The upper half of our delivery robot stands on this floor, which joins it to the base. With its load it weighs 38 kg. Datum: the robot's middle, y to the rear; the underside lies at z 263.

- Below: four pillars, M8, at x ±156, y −104 and 39.
- Above: posts held by M5 screws from below at x ±172, y −159.5, −38.5 and 150.
- Front sill: 3.5 mm screws from below at x ±55, y −225 and x ±168, y −211.
- Cables: a 28 mm grommet hole at x 0, y 22.
- Two sensor brackets, 42 wide, centred at x ±120. They lie on top, with M3 screws 32 apart at y −129, and dip through the floor from y −142 forward to −170; the sensors need room to y −195.

The skin around it is 394 x 474 inside, with corners of R67. Dry, indoors, 3,000 a year.

The foremost post screws stand 55 mm ahead of the front pillars, so a flat sheet would bend there. I use 3 mm S235 with a flange turned up along each side, 22 high over all. The flanges run from y −165 to 165, past the outermost post screws.

Put half the weight, 186 N, on one front screw. The flange alone then sees 186 × 55.5 / (3 × 22² / 6) = 43 MPa, well under the steel's 235.

The plate is 372 wide, and 386 over the flanges. Its front corners have R50 and the rear ones R40, to stay inside the skin.

Two windows, 46 wide, let the sensor brackets dip through. Their M3 threads are cut in the sheet itself, as 3 mm is enough for light sensors. The other screws pass through clear holes.

Laser cutting and two bends suit 3,000 a year without special dies. Powder coating follows.

CAD program (OpenSCAD, mm):

```openscad
// Tower floor. Its flanges run past the outermost screws of the posts, and carry them to the pillars.

$fn = 96;
eps = 0.01;

SIDES = [1, -1];  // right, left
WALL = 3.0;  // shells, cap, panels, upper door, liners
CLEAR = [[2.5, 2.9], [3, 3.4], [3.5, 3.9], [4, 4.5], [5, 5.5], [6, 6.6], [8, 9.0]];
TOWER_Y = 240;
FRONT_SLOT = [-117, 222, 251];  // y of its wall, z of its lips
REAR_SLOT = [52, 201, 234];
DROP_X = 120;
DROP_TILT = 20;
STEEL = 3.0;
PILLAR = 20;
PILLAR_X = 156;
PILLAR_Y = [FRONT_SLOT[0] + WALL + PILLAR / 2, REAR_SLOT[0] - WALL - PILLAR / 2];
TOWER_FLOOR_Z = 263;
TOWER_FLOOR_TOP = TOWER_FLOOR_Z + STEEL;
GROMMET_HOLE = 28;
TRUNK_AT = [0, 22];
DROP_PITCH = 32;
DROP_BRACKET = 42;
DROP_TIP = [-170, 256];
DROP_SCREW_Y = -129;
POST_X = 166.5;
PORT_D = 11;
POST_Y = [-165, -33];
PORTS = [[POST_X + PORT_D / 2, POST_Y[0] + PORT_D / 2], [POST_X + PORT_D / 2, POST_Y[1] - PORT_D / 2]];
REAR_POST_Y = 150;
BACK_Y = 212.5;

function mirrored(points) = [for (hand = SIDES, p = points) [hand * p[0], p[1]]];

SILL_SCREWS = mirrored([[55, -225], [168, -211]]);
DROP_SCREWS = mirrored([for (x = SIDES) [DROP_X + x * DROP_PITCH / 2, DROP_SCREW_Y]]);
PILLARS = mirrored([for (y = PILLAR_Y) [PILLAR_X, y]]);
POST_SCREWS = mirrored(concat(PORTS, [[POST_X + PORT_D / 2, REAR_POST_Y]]));
DROP_KNEE_Y = DROP_TIP[0] + (TOWER_FLOOR_TOP - DROP_TIP[1]) / tan(DROP_TILT);

half = 186;
edge = 193;
end = -POST_Y[0];
high = TOWER_FLOOR_Z + 22;

module oblong(u0, u1, v0, v1, radius) {
    offset(radius) offset(delta = -radius)
        translate([u0, v0]) square([u1 - u0, v1 - v0]);
}

// Floor outline, with wider corners in front than behind.
module plate() {
    hull()
        for (hand = SIDES, c = [[6 - TOWER_Y + 50, 50], [BACK_Y + 4 - 40, 40]])
            translate([hand * (half - c[1]), c[0]]) circle(c[1], $fn = 192);
}

// Upright section, open at the top, with its lower corners rounded.
module trough(side, bottom, top, radius) {
    hull() {
        for (hand = SIDES)
            translate([hand * (side - radius), bottom + radius]) circle(radius);
        translate([-side, bottom + radius]) square([2 * side, top - bottom - radius]);
    }
}

// Section of the bent sheet.
module bent() {
    difference() {
        trough(edge, TOWER_FLOOR_Z, high, 2 * STEEL);
        trough(edge - STEEL, TOWER_FLOOR_TOP, high + 1, STEEL);
    }
}

module holes(places, d) {
    for (p = places)
        translate([p[0], p[1], TOWER_FLOOR_Z - eps]) cylinder(d = d, h = STEEL + 2 * eps);
}

difference() {
    union() {
        translate([0, 0, TOWER_FLOOR_Z]) linear_extrude(STEEL) plate();
        rotate([90, 0, 0]) linear_extrude(2 * end, center = true) bent();
    }
    holes(PILLARS, lookup(8, CLEAR));
    holes(POST_SCREWS, lookup(5, CLEAR));
    holes(SILL_SCREWS, lookup(3.5, CLEAR));
    holes(DROP_SCREWS, 3);
    holes([TRUNK_AT], GROMMET_HOLE);
    for (hand = SIDES)
        translate([hand * DROP_X, 0, TOWER_FLOOR_Z - eps])
            linear_extrude(STEEL + 2 * eps)
                oblong(-DROP_BRACKET / 2 - 2, DROP_BRACKET / 2 + 2, DROP_TIP[0] - 25, DROP_KNEE_Y + 2, 2);
}
```
